- Needed: 600 a year, for a slewing drive with two worms.
- Job: the turning ring. It is worm wheel and outer ball race at once.
- Heights are from the drive's base face.
- Balls: 46 of 20 mm on a 340 mm circle at z = 46, in four-point contact, up to 29 kN each. The inner ring is 337 mm outside.
- Worms: two, single start, axes 241 mm from the slewing axis at z = 51. Ratio 74 to 100. Each pushes with up to 200 kN; their grooves are cut to suit this ring's teeth.
- Top plate: sits at z = 83, with a 359.9 mm spigot 11.5 mm deep. Its 18 M16 bolts on a 390 mm circle carry the boom; three M8 screws lie between them.
- Two rubber lip seals with 3 mm feet, 20 mm above and below the balls.
- Grease for the balls arrives through the plate on the 390 mm circle.
- Housing: 440 mm inside; its floor is at z = 20 out to 364 mm diameter, then rises at 45° to z = 33.

One ring has to be race and wheel, so it must harden: 42CrMo4, from a rolled ring, turned, hobbed, then induction hardened in teeth and raceway and ground.

The M16 threads reach a radius of 203 mm and the housing begins at 220. Between them fit 88 teeth of module 5, cut as stubs from 209.5 to 217 mm. That leaves 6.5 mm of metal behind the threads and 3 mm of clearance outside. At full depth, 11.25 mm, the roots would come within 3 mm of the threads.

The teeth are 30 mm wide, centred on the worms' plane, with a helix of 4.75°. They are 0.3 mm thinner than the worm's groove, which gives 0.08° of backlash. The hub above them has a radius of 209 mm, just under the roots, so the hob runs out freely.

The M16 threads are 24 mm deep, 1.5 times their diameter. A 6 mm hole down from the joint meets a 4 mm cross hole into the raceway, for the grease.

The model, in FreeCAD:

```python
"""Gear ring."""

import math
import FreeCAD as App
import Part
from FreeCAD import Vector

GEAR_Z = 23
BALL_Z = 46
WORM_Z = 51
COLLAR_Z = 71
JOINT_Z = 83
MODULE, TEETH, SHIFT, PRESSURE_ANGLE, HELIX_ANGLE, BACKLASH = 5, 88, -1, 25, 4.75, 0.3
TIP_R = 217
FACE = 30
ROOT_FILLET = 1.8
PITCH = math.pi * MODULE / math.cos(math.radians(HELIX_ANGLE))
PITCH_R = TEETH * PITCH / (2 * math.pi)
ROOT_R, TEETH_Z = PITCH_R + (SHIFT - 1.25) * MODULE, WORM_Z - FACE / 2
TWIST = math.degrees(math.tan(math.radians(HELIX_ANGLE)) / PITCH_R)  # degrees a millimetre of face
HUB_R, FOOT_R = 209, 180  # the gear ring over and under its teeth
GEAR_BORE_R = 171.5
EDGE = 1
RACE_R = 170
BALL_D = 20
ARCH_R = 10.6
RACE_PLAY = 0.02
COLLAR_R = 180
BOLT_D = 16
BOLT_DEPTH = 24
BOLT_DRILLED = 30
OUTPUT_PCR = 195
OUTPUT_HOLES = 18
OUTPUT_START = 10
RING_SCREW_D = 8
PLATE_SCREWS = 3
PLATE_SCREW_START = 20
PLATE_TAP, PLATE_DRILLED = 16, 20
INNER_SEAL_DEPTH, INNER_SEAL_W, INNER_SEAL_Z = 4.5, 3, 66  # groove in the gear ring
GREASE_WAY = 4
PLATE_NIPPLE_ANGLE = 280
DOWN = Vector(0, 0, -1)
CORE_DRILL = {5: 4.2, 8: 6.8, 10: 8.5, 12: 10.2, 16: 14}


def tan(degrees):
    return math.tan(math.radians(degrees))


def polar(r, angle, z=0):
    return Vector(r * math.cos(math.radians(angle)), r * math.sin(math.radians(angle)), z)


def turned(section):
    """The ring or shaft that a section of (r, z) corners sweeps about z."""
    corners = [Vector(r, 0, z) for r, z in section]
    face = Part.Face(Part.makePolygon(corners + corners[:1]))
    return face.revolve(Vector(0, 0, 0), Vector(0, 0, 1), 360)


def drilled(*steps):
    """A stepped hole down from z = 0; each step is a diameter and a depth."""
    first, *others = [Part.makeCylinder(d / 2, depth, Vector(0, 0, 0), DOWN) for d, depth in steps]
    return first.fuse(others).removeSplitter()


ARCH_OFFSET = (ARCH_R - BALL_D / 2 - RACE_PLAY) * math.sqrt(0.5)


def raceway():
    """The room that the balls run in: four arcs, which touch a ball at 45 degrees."""
    tip = math.sqrt(ARCH_R**2 - ARCH_OFFSET**2) - ARCH_OFFSET
    touch = BALL_D / 2 + RACE_PLAY

    def place(r, angle):
        p = polar(r, angle)
        return Vector(RACE_R + p.x, 0, BALL_Z + p.y)

    arcs = [Part.Arc(place(tip, angle), place(touch, angle + 45), place(tip, angle + 90)).toShape()
            for angle in (0, 90, 180, 270)]
    return Part.Face(Part.Wire(arcs)).revolve(Vector(0, 0, 0), Vector(0, 0, 1), 360)


def tooth_flank(r, backlash=BACKLASH):
    """Half the angle that an involute tooth takes at radius r."""
    pressure = math.atan(tan(PRESSURE_ANGLE) / math.cos(math.radians(HELIX_ANGLE)))
    roll = math.acos(PITCH_R * math.cos(pressure) / r)
    thickness = PITCH / 2 + 2 * SHIFT * MODULE * math.tan(pressure) - backlash
    return math.degrees(thickness / (2 * PITCH_R) + math.tan(pressure) - pressure - math.tan(roll) + roll)


FLANK_RADII = (ROOT_R, (ROOT_R + TIP_R) / 2, TIP_R)
GEAR_INSIDE = [(GEAR_BORE_R + EDGE / 2, GEAR_Z), (GEAR_BORE_R, GEAR_Z + EDGE / 2), (GEAR_BORE_R, COLLAR_Z - EDGE), (GEAR_BORE_R + EDGE, COLLAR_Z),
               (COLLAR_R, COLLAR_Z), (COLLAR_R, JOINT_Z - EDGE), (COLLAR_R + EDGE, JOINT_Z)]
GEAR_FOOT = [(FOOT_R, GEAR_Z), (FOOT_R + TEETH_Z - GEAR_Z, TEETH_Z)]
GEAR_HUB = [(HUB_R, TEETH_Z + FACE), (HUB_R, JOINT_Z - EDGE), (HUB_R - EDGE, JOINT_Z)]
INNER_SEAL_GROOVES = [[(GEAR_BORE_R + r, middle + z * INNER_SEAL_W / 2) for r, z in ((-1, -1), (INNER_SEAL_DEPTH, -1), (INNER_SEAL_DEPTH, 1), (-1, 1))]
                      for middle in (INNER_SEAL_Z, 2 * BALL_Z - INNER_SEAL_Z)]

pitch = 360 / TEETH

# the root fillet touches the root circle and the arc of the flank
root, middle, tip = [polar(r, tooth_flank(r)) for r in FLANK_RADII]
flank = Part.Circle(root, middle, tip)
root_reach, flank_reach = ROOT_R + ROOT_FILLET, flank.Radius + ROOT_FILLET
flank_distance = flank.Center.Length
between = math.acos((root_reach**2 + flank_distance**2 - flank_reach**2) / (2 * root_reach * flank_distance))
centre = polar(root_reach, math.degrees(math.atan2(flank.Center.y, flank.Center.x) + between))
to_root = centre * (-ROOT_FILLET / root_reach)
to_flank = (flank.Center - centre) * (ROOT_FILLET / flank_reach)
bend = centre + (to_root + to_flank).normalize() * ROOT_FILLET

# ends and middles of the arcs round one tooth, then round them all
falling = [tip, middle, centre + to_flank, bend, centre + to_root]
rising = [Vector(p.x, -p.y, 0) for p in falling[::-1]]
tooth = rising + [Vector(TIP_R, 0, 0)] + falling + [polar(ROOT_R, pitch / 2)]
points = []
for k in range(TEETH):
    turn = App.Rotation(Vector(0, 0, 1), k * pitch)
    points += [turn.multVec(p) + Vector(0, 0, TEETH_Z) for p in tooth]
points.append(points[0])
outline = Part.Wire([Part.Arc(*points[i:i + 3]).toShape() for i in range(0, len(points) - 1, 2)])

# the teeth go straight up and turn with a helix
spine = Part.Wire(Part.makeLine(Vector(0, 0, TEETH_Z), Vector(0, 0, TEETH_Z + FACE)))
helix = Part.makeHelix(360 / TWIST, FACE, PITCH_R).translated(Vector(0, 0, TEETH_Z))
sweep = Part.BRepOffsetAPI.MakePipeShell(spine)
sweep.setAuxiliarySpine(helix, True, 0)
sweep.add(outline)
sweep.build()
sweep.makeSolid()
teeth = sweep.shape()

ring = teeth.fuse([turned([(0, GEAR_Z), *GEAR_FOOT, (0, TEETH_Z)]),
                   turned([(0, TEETH_Z + FACE), *GEAR_HUB, (0, JOINT_Z)])])
ring = ring.cut(turned([(0, GEAR_Z), *GEAR_INSIDE, (0, JOINT_Z)]))
ring = ring.cut([turned(groove) for groove in INNER_SEAL_GROOVES] + [raceway()])

bolt_hole = drilled((BOLT_D, BOLT_DEPTH), (CORE_DRILL[BOLT_D], BOLT_DRILLED))
screw_hole = drilled((RING_SCREW_D, PLATE_TAP), (CORE_DRILL[RING_SCREW_D], PLATE_DRILLED))
holes = [bolt_hole.translated(polar(OUTPUT_PCR, OUTPUT_START + k * 360 / OUTPUT_HOLES, JOINT_Z))
         for k in range(OUTPUT_HOLES)]
holes += [screw_hole.translated(polar(OUTPUT_PCR, PLATE_SCREW_START + k * 360 / PLATE_SCREWS, JOINT_Z))
          for k in range(PLATE_SCREWS)]
holes.append(Part.makeCylinder(GREASE_WAY / 2 + 1, JOINT_Z - BALL_Z + GREASE_WAY,
                               polar(OUTPUT_PCR, PLATE_NIPPLE_ANGLE, JOINT_Z), DOWN))
ring = ring.cut(holes)
ring = ring.cut(Part.makeCylinder(GREASE_WAY / 2, OUTPUT_PCR - RACE_R,
                                  polar(RACE_R, PLATE_NIPPLE_ANGLE, BALL_Z), polar(1, PLATE_NIPPLE_ANGLE)))

result = ring
Part.show(result)
```
